Along the top and bottom of an incubator's mouth, a strip must close the gap between the chamber's metal liner and the outer steel frame without letting heat across.

Taking the liner's inside face and the frame's front face as datums, the liner is 0.8 mm thick and its edge ends flush with the frame's front. The frame is 1 mm thick and starts 9.5 mm outward, give or take a few millimetres. Corner pieces begin where the straight edge ends, 470 mm apart. The door's seal touches down 20 mm outward, and the shut door's panel is 15 mm in front.

Foam rises behind the strip and must not leak out. The chamber runs at 4 to 60 °C in a 20 to 25 °C room and is wiped with water and 70% ethanol. Two per cabinet make 2000 a year.

Heat is the main question. A 2 mm PVC face across the 8.7 mm between the metals passes 0.17 × 0.002/0.0087 = 0.04 W/K per metre. Carrying the 0.8 mm stainless liner across instead would pass about 35 times as much. Rigid PVC also takes water and dilute ethanol. 60 °C is about its limit for lasting use, and it softens near 75 °C; that margin is slim, but sufficient for a strip that carries no load in use.

The section is constant, so it is extruded and cut square to 469 mm, which leaves 0.5 mm at each end for sealant.

Two legs run 8 mm back, one on each side of the liner's edge. Their groove is 2.1 mm wide at the root, giving the 0.8 mm sheet 1.3 mm of play, and it widens toward its mouth so that the edge finds its way in. Sealant in the groove and between the face and the frame holds the strip and shuts these gaps before the foam is poured. The face runs out to 14 mm. It covers the frame's edge by 4.5 mm, holds back the foam, and ends 6 mm short of the door's seal.

CAD program (CadQuery, mm):

```python
"""Breaker rail, lying on its face: X runs along it, Y outward from the liner's inside face, Z back from the frame's front face."""

import cadquery as cq

CH_W = 530
COVE = 30
BREAKER_T, BREAKER_DEEP, BREAKER_TAPER = 2, 8, 0.2
BREAKER_LEGS = (-2.1, 2)
BREAKER_LIP = 14

BREAKER = [(BREAKER_LEGS[0], -BREAKER_T), (BREAKER_LIP, -BREAKER_T), (BREAKER_LIP, 0),
           *[corner for a in BREAKER_LEGS[::-1] for corner in ((a + BREAKER_T, 0), (a + BREAKER_T - BREAKER_TAPER, BREAKER_DEEP), (a + BREAKER_TAPER, BREAKER_DEEP), (a, 0))]]
BREAKER_W = CH_W - 2 * COVE - 1
length = BREAKER_W

result = cq.Workplane("YZ").polyline(BREAKER).close().extrude(length / 2, both=True)
```
